- Fixed friction face of a spring-applied holding brake at the rear of a servomotor. A lined disc is pressed against it.
- Datum: the motor axis, with angles from the horizontal.
- Disc: linings from 35 to 46.5 mm diameter. A boss of 32 mm diameter stands 2 mm out of the disc toward this part and turns with it.
- Held by three M3 screws on a 52.5 mm circle at 30, 150 and 270 degrees, against 5 mm spacer sleeves beside the disc.
- Pressed with 258 N; takes half of 4.2 N m.
- The brake's whole air gap is 0.2 mm, so this face must be flat.
- Housing bore around it: 63 mm. Winding ends begin 9.3 mm from the disc's face, and the screw heads need 3 mm of that.
- Six resolver leads and the brake coil's two, each set with its own plug, pass over the top, more than 23.5 mm above the axis. Two thermistor leads from the winding rise there too.
- 2,000 a year.

This is a flat ring with holes, so it is laser-cut from S235 and then ground on both faces, since waviness would eat into a 0.2 mm air gap. The three 3.4 mm screw holes are drilled in a jig.

The bore is 34 mm. It clears the turning boss by 1 mm a side, yet stays inside the 35 mm inner edge of the lining, so the whole lining bears.

The outside is 59 mm, 2 mm clear of the housing all round, and 3.25 mm of radius remains outside the screw circle.

At the top an 18 mm wide notch with 3 mm corners lets the leads and their two plugs lie in place while the rotor is slid in. Its floor is 23.5 mm above the axis and the lining ends at 23.25 mm, so the notch costs no friction area.

At 3 mm thick, with 3 mm screw heads, it leaves 3.3 mm to the winding.

CAD program (FreeCAD, mm):

```python
"""Brake counterplate."""

import math
import FreeCAD as App
import Part
from FreeCAD import Vector

CLEARANCE = {3: 3.4, 4: 4.5, 6: 6.6, 8: 9}
BRAKE_PCD = 52.5
BRAKE_SCREW = 3
BRAKE_ANGLES = (30, 150, 270)
CHANNEL_R = 23.5
CHANNEL_CORNER_R = 3
NOTCH_W = 18
COUNTER_T = 3
PLATE_D = 59
COUNTER_BORE = 34
BRAKE_HOLES = [Vector(BRAKE_PCD / 2 * math.cos(math.radians(a)), BRAKE_PCD / 2 * math.sin(math.radians(a)), 0) for a in BRAKE_ANGLES]


def channel(width, height):
    """A way for the leads along the top of the brake; they lie in it with their plugs while the rotor is slid in."""
    box = Part.makeBox(width, width, height, Vector(-width / 2, CHANNEL_R, 0))
    upright = [e for e in box.Edges if e.BoundBox.ZLength > height / 2]
    return box.makeFillet(CHANNEL_CORNER_R, upright)


plate = Part.makeCylinder(PLATE_D / 2, COUNTER_T)
plate = plate.cut(Part.makeCylinder(COUNTER_BORE / 2, COUNTER_T))
for hole in BRAKE_HOLES:
    plate = plate.cut(Part.makeCylinder(CLEARANCE[BRAKE_SCREW] / 2, COUNTER_T, hole))
plate = plate.cut(channel(NOTCH_W, COUNTER_T))

result = plate.removeSplitter()
Part.show(result)
```
